Heights are from the lower face of the gear.

- Job: joins a plastic gear to a two-bladed rotor on a small drone, at up to 6,600 rpm and 4.3 N mm.
- Gear: 1.51 mm bore, from 0 to 3.8 mm; it must not slip or creep.
- Two oiled bronze bushes, 1.5 mm bore, at 3.8 to 5.8 and 11.3 to 13.3 mm. The shaft goes in from below.
- Rotor hub: from 13.4 to 19.5 mm, 1.5 mm bore, with a flat 0.57 mm from the axis above 14.5 mm. A 1.2 mm set screw enters square to that flat at 18.3 mm.
- The hub must not fly off, even if the screw loosens a little.
- Worst load: one blade breaks at full speed, and the other pulls sideways with 7 N at 18.3 mm.
- Quantity: 800,000 a year.

At 800,000 a year, the blank is cut from wire and formed in a header, which also makes the knurl. Stainless steel 420 can be hardened, so the journal resists wear in the bronze, and it is then ground to 1.46 mm. That leaves 0.04 mm in the bushes.

The knurl is 1.6 mm across, 0.09 mm more than the gear's bore, and bites into it. It ends at 3.5 mm, 0.3 mm short of the lower bush. Everything above it is thin enough to pass up through both bushes.

The top 5 mm have a flat, 0.55 mm from the axis, which carries the torque. A notch, 1.0 mm wide and 0.25 mm deeper than the flat, takes the point of the set screw. The hub is then held by shape, not only by friction.

With one blade gone, the shaft bends at the upper bush: 7 N x 5 mm / 0.31 mm³ = about 115 MPa, which is low for hardened steel.

CAD program (FreeCAD, mm):

```python
"""Rotor shaft."""

import FreeCAD as App
import Part
from FreeCAD import Vector

SHAFT_D, KNURL_D, SHAFT_Z, SHAFT_L = 1.46, 1.6, 2.0, 19.5
KNURL_L, FLAT_X, FLAT_L = 3.5, 0.55, 5.0
NOTCH_X, NOTCH_W = 0.3, 1.0     # the set screw's point stands in it, so that the hub can't fly off
EYE_HEIGHT = 20.3
NOTCH_Z = (EYE_HEIGHT - SHAFT_Z - NOTCH_W / 2, EYE_HEIGHT - SHAFT_Z + NOTCH_W / 2)


def block(x0, x1, y0, y1, z0, z1):
    return Part.makeBox(x1 - x0, y1 - y0, z1 - z0, Vector(x0, y0, z0))


def turned(profile):
    """A profile of (radius, height) turned about Z."""
    points = [Vector(r, 0, h) for r, h in profile]
    face = Part.Face(Part.makePolygon(points + points[:1]))
    return face.revolve(Vector(0, 0, 0), Vector(0, 0, 1), 360)


r = SHAFT_D / 2
shaft = turned([(0, 0), (r - 0.2, 0), (KNURL_D / 2, 0.3), (KNURL_D / 2, KNURL_L), (r, KNURL_L),
                (r, SHAFT_L - 0.2), (r - 0.2, SHAFT_L), (0, SHAFT_L)])
shaft = shaft.cut(block(-1, 1, -1, -FLAT_X, SHAFT_L - FLAT_L, SHAFT_L))
shaft = shaft.cut(block(-1, 1, -1, -NOTCH_X, *NOTCH_Z))

result = shaft
Part.show(result)
```
